Two jam doors inside an office machine are each built from a pair of 2 mm steel cheeks, inner faces 283 mm apart, joined by cross members. One design has to serve all five places, which makes 1,500 a year: two at the pivots, two that carry magnets and one that is the handle. The cheeks have a 4.5 mm hole on each member's axis. From mid-length, the magnets sit 122 mm to each side on a flat face, each with a central 3.4 mm hole, and pull with 30 N. Opening a door against them takes up to 50 N of hand force at the middle of the handle. The cheeks must stay square to the member.

Five places share one bar, so it carries every feature that any of them needs. It is 10 mm square 6061 aluminium, sawn to 283 mm, then drilled and tapped in a jig. The flat sides seat the magnets, and the sawn ends set the cheeks' distance and keep them square.

Each end has an M4 thread 10 mm deep, enough for 8 mm of screw behind a 2 mm cheek. Two M3 holes go right through, 122 mm each side of the middle, for the magnets. In the other three bars they stay empty, which costs less than a second kind of bar.

The handle is the worst case: 50 N at mid-span gives 50 × 283 / 4 = 3,540 N·mm, and 3,540 / 167 = 21 MPa. At a magnet, 30 N acts 19.5 mm from the cheek; the section left beside the hole, 7 mm wide, sees 5 MPa.

The part in FreeCAD (millimetres):

```python
"""Door bar."""

import FreeCAD as App
import Part
from FreeCAD import Vector

M3, M4 = 3, 4
TIE = 10
TIE_HOLES = (-122, -48, 48, 122)
DOOR_SPAN = 283
SIDES = (-1, 1)


def holes(places, d, depth=6):
    """Drills along the places' axes, from just above each to that depth under it."""
    return [Part.makeCylinder(d / 2, depth + 0.1, point + way * 0.1, way * -1) for point, way in places]


TIE_THREAD, TIE_DRILLED = 10, 14


def tapped_holes(places, d, thread, drilled):
    """Blind threads with the tap drill's run-on and point."""
    r = (d - {M3: 0.5, M4: 0.7}[d]) / 2
    tools = []
    for point, way in places:
        down = way * -1
        threaded = Part.makeCylinder(d / 2, thread + 1, point + way, down)
        drill = Part.makeCylinder(r, drilled, point, down)
        tip = Part.makeCone(r, 0, 0.6 * r, point + down * drilled, down)
        tools.append(threaded.multiFuse([drill, tip]).removeSplitter())
    return tools


# Each place is a point and the way out of the bar there
span = DOOR_SPAN
ends = [(Vector(0, 0, s * span / 2), Vector(0, 0, s)) for s in SIDES]
seats = [(Vector(TIE / 2, 0, z), Vector(1, 0, 0)) for z in TIE_HOLES[::3]]

bar = Part.makeBox(TIE, TIE, span, Vector(-TIE / 2, -TIE / 2, -span / 2))
for tool in tapped_holes(ends, M4, TIE_THREAD, TIE_DRILLED) + holes(seats, M3, TIE + 1):
    bar = bar.cut(tool)

result = bar
Part.show(result)
```
